A belt conveyor bends from level to a 25 to 45 degree incline at a hinge, where a wheel holds the belt's edge down. Design the guard that hides the wheel's inner side from the goods.

- x runs from the hinge axis toward the tail, z up, y inward from the side rail's inner face.
- Wheel: 60 mm across, axis at x 18.6, z 72, inner face at y 4. Its axle ends at y 7 with an M5 thread.
- The wheel is set by -3 to +12 mm in x to suit the slope, and the guard moves with it.
- The rail begins at x 63 and has an M6 thread at x 106, z 75.
- The belt's top is at z 42. Leave 4 mm over it, round the wheel and up a 45 degree incline.
- Cleats end at y 13. A plate on the incline fills y 5 to 6.5.
- A cover over the wheel joins on at x 45 to 65, z 107 to 109.
- 300 a year.

The guard must lie on the rail, yet pass inside the axle's end and the incline's plate. I laser-cut it from 1.5 mm DC01 sheet, step it inward by 7 mm between x 72 and 84, and paint it. No tool of its own is needed for 300 a year.

The stepped part seats on the axle's end, 0.5 mm clear of the incline's plate and 4.5 mm clear of the cleats.

The lower edge follows the belt. It runs level at z 46, turns round the wheel's axis at 26 mm radius, where the belt lies at 30, and then climbs at 45 degrees. This keeps 4 mm at the steepest setting. Since the guard moves with the wheel, the arc stays concentric with it.

A 5.5 mm hole takes the axle's screw. The rail's screw stands still, so it gets a slot 6.6 mm wide with 15 mm between its end centres. The top edge rises to z 109 where the cover joins, and to 120 over the wheel.

CAD program (CadQuery, mm):

```python
"""Infeed cheek near. y = 0 is the middle of the sheet where it lies on the rail, 0.75 mm inward from the rail's inner face."""

import math
import cadquery as cq
from cadquery.selectors import NearestToPointSelector

SLOPE = 29
BEND_MAX = 45
RAIL_W = 25
RAIL_UP = 107
NIP_GAP = 4  # the most that a guard leaves open beside a wheel
ROLLER_D = 80
ROLLER_R = ROLLER_D / 2
WHEEL_D = 60
BELT_T = 2
WHEEL_Z = ROLLER_R + BELT_T + WHEEL_D / 2
WHEEL_X = WHEEL_Z * math.tan(math.radians(SLOPE / 2))  # the hold-down wheels are set to the bisector of the knee
STUB_TRAVEL = (-3, 12)  # of a hold-down wheel, along its slot
CHEEK_T, CHEEK_LOW = 1.5, ROLLER_R + BELT_T + NIP_GAP
INFEED_JOGGLE = 7
INFEED_CHEEK = [(-23, INFEED_JOGGLE), (72, INFEED_JOGGLE), (84, 0), (131, 0)]
HOOD_TAB = (45, 65)
INFEED_CHEEK_SCREW = (106, 75)


def joggled(t, points):
    """A joggled sheet with bends of inside radius t, through the corners of its middle line."""
    (x1, y1), (x2, y2) = points[1:3]
    miter = t / 2 * math.tan(math.atan2(y1 - y2, x2 - x1) / 2)
    upper = [(x + miter, y + t / 2) for x, y in points]
    lower = [(x - miter, y - t / 2) for x, y in points]

    def bend(a, b):
        return NearestToPointSelector((*a, 0)) + NearestToPointSelector((*b, 0))

    return (
        cq.Workplane("XY")
        .polyline(upper + lower[::-1]).close()
        .extrude(2 * RAIL_UP, both=True)
        .edges(bend(upper[1], lower[2])).fillet(2 * t)
        .edges(bend(lower[1], upper[2])).fillet(t)
    )


HOLD_DOWN = (WHEEL_X, WHEEL_Z)


def infeed_cheek_face():
    """Its lower edge keeps NIP_GAP off the belt, round the wheel and up the steepest incline."""
    top, seam, r = RAIL_UP - 2, RAIL_UP + 2, WHEEL_Z - CHEEK_LOW
    tip, end, heel = INFEED_CHEEK[0][0], INFEED_CHEEK[-1][0], WHEEL_X - r * math.tan(math.radians(BEND_MAX / 2))
    blank = (
        cq.Workplane("XZ")
        .polyline([
            (end, CHEEK_LOW), (end, top), (HOOD_TAB[1] + 4, top), (HOOD_TAB[1], seam), (HOOD_TAB[0], seam), (17, 120), (4, 120),
            (tip, CHEEK_LOW + (heel - tip) * math.tan(math.radians(BEND_MAX))), (heel, CHEEK_LOW),
        ])
        .close()
        .extrude(RAIL_W, both=True)
        .edges("|Y").filter(lambda e: abs(e.Center().x - heel) > 0.1).fillet(2)
        .edges(NearestToPointSelector((heel, 0, CHEEK_LOW))).fillet(r)
    )
    hole = cq.Workplane("XZ").center(*HOLD_DOWN).circle(5.5 / 2).extrude(RAIL_W, both=True)
    # for the screw that stands here while a hold-down wheel is set to the bend
    wheel_slot = (
        cq.Workplane("XZ")
        .center(INFEED_CHEEK_SCREW[0] - sum(STUB_TRAVEL) / 2, INFEED_CHEEK_SCREW[1])
        .slot2D(STUB_TRAVEL[1] - STUB_TRAVEL[0] + 6.6, 6.6)
        .extrude(RAIL_W, both=True)
    )
    return blank.cut(hole).cut(wheel_slot)


face = infeed_cheek_face()
line = INFEED_CHEEK

overlong = [(line[0][0] - 1, line[0][1]), *line[1:-1], (line[-1][0] + 1, line[-1][1])]
cheek = joggled(CHEEK_T, overlong).intersect(face)

result = cheek
```
